The camera of a flying gimbal needs a holder that bolts to the tilt motor and turns with it. Origin where the roll and tilt axes cross; x toward the tilt motor, y to the rear, z up.

The motor's face is at x = 54, with four M3 threads, 5 mm deep, on a 32 mm circle at 45°. The camera is 98 wide, 64 deep and 95 mm high and weighs 0.55 kg. Its base lies at z = -43, with a 1/4-20 thread, 7 mm deep, at x = -42, y = 3. The screw for it is 10 mm long, with a hand wheel. The camera's top, at z = 52, should be steadied as well. The camera's back lies at y = 47, and its side toward the motor at x = 7. Behind it runs the roll arm, a box tube 32 mm high and centred on z = 0, with its front at y = 66, from x = -20 toward the motor. The camera tilts from 90° down to 30° up.

Lenses differ, so users must be able to trim the camera's balance along all three axes. Vibration must not blur the picture. 300 a year.

The camera needs a floor, a wall to the motor and something overhead: one strip with two bends. It is laser cut from 5 mm aluminium 5052, which bends without cracking at the 7.5 mm inside radius, and anodised.

Five millimetres suits the screws. The 10 mm camera screw enters the camera by 5 mm, and M3 x 10 screws fill the motor's 5 mm threads. It is also stiff: 5.4 N at 96 mm from the motor's face bends the 44 mm wide floor by about 0.05 mm.

Balance is set in two places. Upright slots at the motor let the whole cradle slide ±6 mm. In the floor, an 18 x 22 mm window round the 6.35 mm screw gives ±5.8 mm sideways and ±7.8 mm fore and aft. Heavier lenses need the camera further back, but with the roll arm's front at y = 66, a camera tilted 30° up strikes it after less than 3 mm of the 7.8 mm; with the cradle 6 mm down, the camera's lower rear edge strikes the arm too. The designer of the gimbal's arms is therefore asked to set the roll arm and its motor 9 mm further back, which puts the arm's front at y = 75. The tilt motor is bolted to that arm and must stay where it is, so the arm's side toward it becomes 9 mm longer, and so does the pan arm, which carries the roll motor. The camera's lower rear edge then swings at most 73.5 mm from the tilt axis, and at 30° up the camera's back comes no further than y = 72.5 at the arm's top, so both clear it. The cradle's window and slots are cut for the full travel; until the arms are changed, not all of it can be used.

Above the motor the wall narrows to a 14 mm tongue, to save mass. It bends over the camera 6.5 mm above its top, and a hole in it takes an M4 screw that steadies the camera.

CAD program (CadQuery, mm):

```python
"""Cradle."""

import math
import cadquery as cq

GIMBAL_PCD = 32
TILT_FACE = 54
CAMERA_X = -42
CAMERA_FOOT = -43
CRADLE_T, CRADLE_BEND, CRADLE_W, CRADLE_TOP, CRADLE_SHOULDER, TONGUE_Y, TOP_SCREW_X = 5, 7.5, 44, 61, (24, 40), (4, 18), -26
CRADLE_PATH = [(-60, CAMERA_FOOT - CRADLE_T / 2), (TILT_FACE - CRADLE_T / 2, CAMERA_FOOT - CRADLE_T / 2), (TILT_FACE - CRADLE_T / 2, CRADLE_TOP), (-34, CRADLE_TOP)]
CAMERA_SCREW_Y, CAMERA_WINDOW, TOP_SCREW_Y = 3, (18, 22), sum(TONGUE_Y) / 2
CRADLE_SLIDE = 12
CRADLE_SLOT = 3.6
TRIPOD = 6.35  # 1/4-20 UNC tripod thread


def polar(radius, angle):
    return radius * math.cos(math.radians(angle)), radius * math.sin(math.radians(angle))


GIMBAL_SCREWS = [polar(GIMBAL_PCD / 2, 45 + 90 * k) for k in range(4)]


def strip(path, thickness, radius, width):
    """A bent bracket, open towards -x, from the corners of its middle line."""
    (foot_x, foot_z), (wall_x, _), (_, top_z), (tip_x, _) = path
    t = thickness / 2
    outline = [
        (foot_x, foot_z - t), (wall_x + t, foot_z - t), (wall_x + t, top_z + t), (tip_x, top_z + t),
        (tip_x, top_z - t), (wall_x - t, top_z - t), (wall_x - t, foot_z + t), (foot_x, foot_z + t),
    ]
    return (
        cq.Workplane("XZ")
        .polyline(outline).close()
        .extrude(width / 2, both=True)
        .edges("|Y and >>X[-2]").fillet(radius)
        .edges("|Y and >X").fillet(radius + thickness)
    )


def cradle_slots():
    """The cradle slides up and down on the tilt motor, to balance the camera."""
    return (
        cq.Workplane("YZ", origin=(TILT_FACE, 0, 0))
        .pushPoints(GIMBAL_SCREWS)
        .slot2D(CRADLE_SLIDE + CRADLE_SLOT, CRADLE_SLOT, 90)
        .extrude(-CRADLE_T)
    )


def cradle_waste(length):
    """Above the motor, the cradle narrows to its tongue."""
    waste = cq.Workplane("YZ")
    for edge, tongue in zip((-CRADLE_W / 2, CRADLE_W / 2), TONGUE_Y):
        corners = [(edge, CRADLE_SHOULDER[0]), (tongue, CRADLE_SHOULDER[1]), (tongue, length), (edge, length)]
        waste = waste.polyline(corners).close()
    return waste.extrude(2 * TILT_FACE, both=True)


# the camera slides sideways in it to balance roll, and fore and aft to balance tilt
camera_window = (
    cq.Workplane("XY", origin=(CAMERA_X, CAMERA_SCREW_Y, CAMERA_FOOT))
    .rect(*CAMERA_WINDOW)
    .extrude(-CRADLE_T)
    .edges("|Z").fillet(TRIPOD / 2)
)
top_screw = (
    cq.Workplane("XY", origin=(TOP_SCREW_X, TOP_SCREW_Y, CRADLE_TOP))
    .circle(2)
    .extrude(CRADLE_T / 2, both=True)
)

cradle = (
    strip(CRADLE_PATH, CRADLE_T, CRADLE_BEND, CRADLE_W)
    .cut(cradle_slots())
    .cut(cradle_waste(2 * CRADLE_TOP))
    .cut(camera_window)
    .cut(top_screw)
)

result = cradle
```
